- The nut holds a turning stem in a valve disc, lifts the disc, and ends the lift at 20 mm.
- Datum: the top of a 1 mm lock plate on the disc, valve shut.
- Below: an M30 x 1.5 thread in the disc down to 18 mm, then relief. The stem's collar, 26 mm across, has its top at 12 mm below and needs a little end play.
- Through the middle: the stem, with a 20 mm shank and thread, which must pass.
- Above: the bonnet's flat nose, 40 mm across with a 20.2 mm hole, 29 mm up.
- Sideways: a lock tab 16 mm wide and 6 mm high stands 18.1 mm from the axis and needs a flat.
- Load: a hard heave at full lift presses collar, nut and nose together with about 6.3 kN.
- Seawater; 1,500 a year.

Two lengths settle this nut. The barrel is 11.5 mm long, which leaves the collar 0.5 mm of play. The head is 9 mm high, so it meets the nose after exactly 20 mm of lift.

At that stop the collar pushes on the barrel's end and the nose on the head. The heave passes straight through the nut as compression and does not load the M30 thread. The thinnest section is the thread relief, 27.6 mm outside and 20.5 mm inside: 6.3 kN over 268 mm² is 24 MPa.

The 20.5 mm bore lets the stem's thread through. I make it from brass CW617N hexagon bar, 36 mm across flats, so the lock tab and the spanner use the bar's own faces. It is sawn and turned from both ends, with both edges of the head bevelled to 34 mm.

CAD program (OpenSCAD, mm):

```openscad
// Disc nut.

$fn = 96;

RELIEF = 3;
RELIEF_UNDER = 2.4;
TOP_Z = 151;
SEAT_Z = 78;
JOINT_GAP = 1;
BONNET_Z = TOP_Z + JOINT_GAP;
NOSE_H = 18;
DISC_BOSS_D = 42;
DISC_TOP = 26;
POCKET_M = 30;
POCKET_Z = 6;
FLATS = 36;
BEARING_D = 34;
LOCK_T = 1;
END_PLAY = 0.5;  // the disc floats on the stem and finds its seat
DISC_NUT_BORE = 20.5;
LIFT = 20;
STEM_Z = SEAT_Z + POCKET_Z;
COLLAR_H = 9;
NUT_SEAT_Z = SEAT_Z + DISC_TOP + LOCK_T;
DISC_NUT_L = NUT_SEAT_Z - (STEM_Z + COLLAR_H + END_PLAY);
DISC_NUT_H = BONNET_Z - NOSE_H - LIFT - NUT_SEAT_Z;  // it meets the bonnet's nose at full lift
NUT_THREAD = [
    [POCKET_M - 2, -DISC_NUT_L],
    [POCKET_M, 1 - DISC_NUT_L],
    [POCKET_M, -RELIEF],
    [POCKET_M - RELIEF_UNDER, -RELIEF],
    [POCKET_M - RELIEF_UNDER, 0],
];
NUT_HEAD = [
    [BEARING_D, 0],
    [DISC_BOSS_D, 2],
    [DISC_BOSS_D, DISC_NUT_H - 2],
    [BEARING_D, DISC_NUT_H],
];

// A solid about z, from the corners [diameter, z] of its section.
module turned(corners) {
    rotate_extrude()
        polygon([for (c = corners) [c[0] / 2, c[1]]]);
}

module hexagon() {
    cylinder(d = FLATS / cos(30), h = 2 * FLATS, center = true, $fn = 6);
}

module nut() {
    intersection() {
        turned(concat(
            [[DISC_NUT_BORE, -DISC_NUT_L]],
            NUT_THREAD,
            NUT_HEAD,
            [[DISC_NUT_BORE, DISC_NUT_H]]
        ));
        hexagon();
    }
}

nut();
```
